At 3,000 a year, design the plate by which one arm of a disconnector's frame is joined to the lid of an outdoor 12 kV breaker, so that the frame can be taken off and is earthed through the joint. The datum is the axis of an interlock bar, 15.8 mm thick, that slides along the line through one of the two joints; the arm's end plate lies flat against the front face and has 9 mm holes for M8 bolts 32 mm above and below the datum, while on the back the edge of the lid's ear, 4.76 mm thick and 88 mm high, meets the plate from 14 to 18.8 mm inboard. Three lines pulling 500 N each, 294 mm above the datum, are shared by two such joints, which gives each one 750 N straight out and 220 N·m of tipping.

Line pull tries to tear the upper bolt away from the ear: 220 N·m / 64 mm plus half of 750 N is about 3.8 kN. That bolt stands 14 mm to the side of the ear, so the plate bends by 53 N·m.

Laser-cut mild steel of 7.94 mm carries this. Over the upper half of the plate, 44 mm high, the stress is about 115 MPa; in 4.76 mm plate it would be 320 MPa, above the steel's 235 MPa.

The plate is 88 mm high, like the ear, and 40 mm wide. It runs 25 mm inboard, 6 mm past the ear, which leaves room for a weld on both sides. The 18 mm middle hole clears the interlock bar by 1.1 mm all round, and two 9 mm holes take the bolts.

The bracket is welded to the ear and painted. Serrated washers under the bolts' heads and nuts bite through the paint, so that the frame is earthed through the bolts.

CAD program (build123d, mm):

```python
"""Frame bracket."""

from build123d import *

T8 = 7.94
FRAME_BOLT = 32
FRAME_BOLT_Y = 286
BRACKET_T = T8
BRACKET_H = 88
JOINT_W = 40
JOINT_Y = 301
BAR_BUSH = (18, 16, 25)


def holes(d, *places):
    """Round holes in the sketch that is open."""
    with Locations(*places):
        Circle(d / 2, mode=Mode.SUBTRACT)


top = BRACKET_H / 2
t = BRACKET_T

edge = FRAME_BOLT_Y - JOINT_Y
with BuildPart() as plate:
    with BuildSketch():
        with Locations((edge + JOINT_W / 2, (top - BRACKET_H / 2) / 2)):
            RectangleRounded(JOINT_W, top + BRACKET_H / 2, 2)
        holes(BAR_BUSH[0], (0, 0))
        holes(9, (0, FRAME_BOLT), (0, -FRAME_BOLT))
    extrude(amount=t / 2, both=True)

result = plate.part
```
